- Lid of a servo motor's terminal box, and the seat for its two cable receptacles.
- Datum: the middle of the lid.
- Box below: a flat rim, 55 mm square, round an opening of 31 × 47 mm, with a rubber gasket. M4 threads sit on a 41 mm square.
- Receptacles: two flanges of 25 mm square, 14 mm to either side of the datum, along the opening's long side. Each has a 16 mm passage for leads and plugs, and four M2.5 × 6 screws on a 19.8 mm square.
- Under each of those screw heads lie 2.5 mm of flange and 0.4 mm of gasket.
- The lid must be earthed through its own screws.
- Cable plugs are pushed and pulled by hand. Protection IP54.
- Quantity: 1,000 a year.

Everything lies in one plane, so a flat plate is enough: 6061-T6, laser-cut, then drilled and tapped. At this volume it needs no tool of its own.

The thickness comes from the small screws. Of their 6 mm, 6 − 2.5 − 0.4 = 3.1 mm reach the plate, about seven turns of M2.5. A 4 mm plate holds all of that, so the tips don't stand out below. It is also stiff enough to press the gasket evenly between four screws.

The eight M2.5 threads run right through the plate and open into the box. With dry screws, water could creep down them past both gaskets, and the lid would miss IP54. So these eight screws are set in thread sealant, which closes the threads and also locks the screws. The M4 screws go in dry, because they carry the earth.

The outline is 56 mm square with 4 mm corners, half a millimetre beyond the box on each side. Two 16 mm holes continue the receptacles' passages without a step. The M4 holes are 4.5 mm, to take up small errors of position.

The plate is left bare. Paint would insulate it, while toothed washers under the M4 heads can bite into bare aluminium and earth it. The upper edges have a 0.3 mm chamfer.

The model, in CadQuery:

```python
"""Connector plate."""

import cadquery as cq

EDGE = 0.3
CLEARANCE = {2.5: 2.9, 3: 3.4, 4: 4.5, 5: 5.5}  # ISO 273 medium
PLATE_W, PLATE_T, PLATE_R, PLATE_SCREWS = 56, 4, 4, 41
SOCKET_Y = 14
SOCKET_SCREWS = 19.8
SOCKET_BORE = 16


def square(side):
    return [(x * side / 2, y * side / 2) for x, y in ((1, 1), (-1, 1), (-1, -1), (1, -1))]


SOCKET_PLACES = [(0, SOCKET_Y), (0, -SOCKET_Y)]  # power, feedback
SOCKET_SCREW_PLACES = [(x + u, y + v) for x, y in SOCKET_PLACES for u, v in square(SOCKET_SCREWS)]

plate = (
    cq.Workplane("XY")
    .box(PLATE_W, PLATE_W, PLATE_T, centered=(True, True, False))
    .edges("|Z")
    .fillet(PLATE_R)
    .faces(">Z")
    .edges()
    .chamfer(EDGE)
    .faces(">Z")
    .workplane(origin=(0, 0, PLATE_T))
    .pushPoints(SOCKET_PLACES)
    .hole(SOCKET_BORE)
    .pushPoints(square(PLATE_SCREWS))
    .hole(CLEARANCE[4])
    .pushPoints(SOCKET_SCREW_PLACES)  # M2.5 through, for screws set in thread sealant
    .hole(2.5)
)

result = plate
```
